The bonnet closes a high-pressure drain valve, guides its needle and stops the needle coming out. Datum is the valve body's front face; "in" means into the body.

The body is tapped M14 × 1, 16 mm deep. A backup ring 1.9 mm thick lies on a shoulder 18 mm in and needs 0.1 mm of play. The needle, hardened stainless steel, has an M8 × 0.75 thread from 14.5 to 2.5 mm in when shut. Ahead of that come a 7 mm collar ending 1 mm in, and a 5.96 mm stem. It must stop after 1.5 mm of outward travel.

A 1.5 mm panel lies on the body's face, with a 20.5 mm hole. The knob's hub starts 8.5 mm out. With the drain tube blocked, 414 bar acts on a 9.53 mm bore. Users turn the knob with up to 2 N m, often. The seal keeps solvent away, apart from drips. We need 300 a year.

Hardened stainless turning in stainless would gall, so the bonnet is phosphor bronze, turned from 17 mm hexagon and nickel-plated. The hexagon is 19.6 mm over its corners and passes the 20.5 mm panel hole, so the bonnet seats metal to metal on the body and not on the paint.

The blocked-drain load is 71 mm² × 41.4 MPa = 2.95 kN. Tightening the M14 thread to 15 N m gives about 5.4 kN, so the joint stays closed.

The nose ends 16 mm in, which leaves the ring its 0.1 mm. Inside, the M8 thread runs from there to 0.75 mm in and holds all 12 mm of the needle's thread at both ends of travel. A 7.25 mm bore then ends at a lip 0.5 mm out. The collar meets it after 1.5 mm. Beyond, a 6.1 mm hole guides the stem. The hexagon is 6.5 mm high and stays 2 mm clear of the knob.

The model, in FreeCAD:

```python
"""Bonnet."""

import math

import FreeCAD as App
import Part
from FreeCAD import Vector

RING_PLAY = 0.1
RELIEF_L = 2
BODY_BORE = 18
STEM_RING_L = 1.9
BONNET_D, BONNET_AF, BONNET_TOP, BONNET_NOSE_D, BONNET_THREAD, LIP_Z = 14, 17, 6.5, 12.6, -14, 0.5  # M14 x 1
BONNET_END = STEM_RING_L + RING_PLAY - BODY_BORE
NEEDLE_D = 8
NEEDLE_PITCH = 0.75
STEM_D = 6


def barrel(d, z0, z1):
    """A cylinder along z from z0 to z1."""
    return Part.makeCylinder(d / 2, z1 - z0, Vector(0, 0, z0))


def hexagon(af, z0, z1):
    """A hexagon whose corners are chamfered at 45 degrees."""
    r = af / 2 / math.cos(math.pi / 6)
    corners = [Vector(r * math.cos(i * math.pi / 3), r * math.sin(i * math.pi / 3), z0) for i in range(6)]
    prism = Part.Face(Part.makePolygon(corners + corners[:1])).extrude(Vector(0, 0, z1 - z0))
    profile = [
        Vector(x, 0, z)
        for x, z in [(0, z0), (0.49 * af, z0), (0.6 * af, z0 + 0.11 * af), (0.6 * af, z1 - 0.11 * af), (0.49 * af, z1), (0, z1)]
    ]
    envelope = Part.Face(Part.makePolygon(profile + profile[:1])).revolve(Vector(0, 0, 0), Vector(0, 0, 1), 360)
    return prism.common(envelope)


thread = barrel(BONNET_D, BONNET_THREAD, -RELIEF_L)
thread = thread.makeChamfer(0.69, [e for e in thread.Edges if isinstance(e.Curve, Part.Circle)])

bonnet = (
    thread
    .fuse(barrel(BONNET_NOSE_D, BONNET_END, 0))
    .fuse(hexagon(BONNET_AF, 0, BONNET_TOP))
    .cut(barrel(NEEDLE_D, BONNET_END, LIP_Z - 1.25))
    .cut(barrel(NEEDLE_D - NEEDLE_PITCH, BONNET_END, LIP_Z))
    .cut(barrel(STEM_D + 0.1, LIP_Z, BONNET_TOP))
    .removeSplitter()
)

result = bonnet
Part.show(result)
```
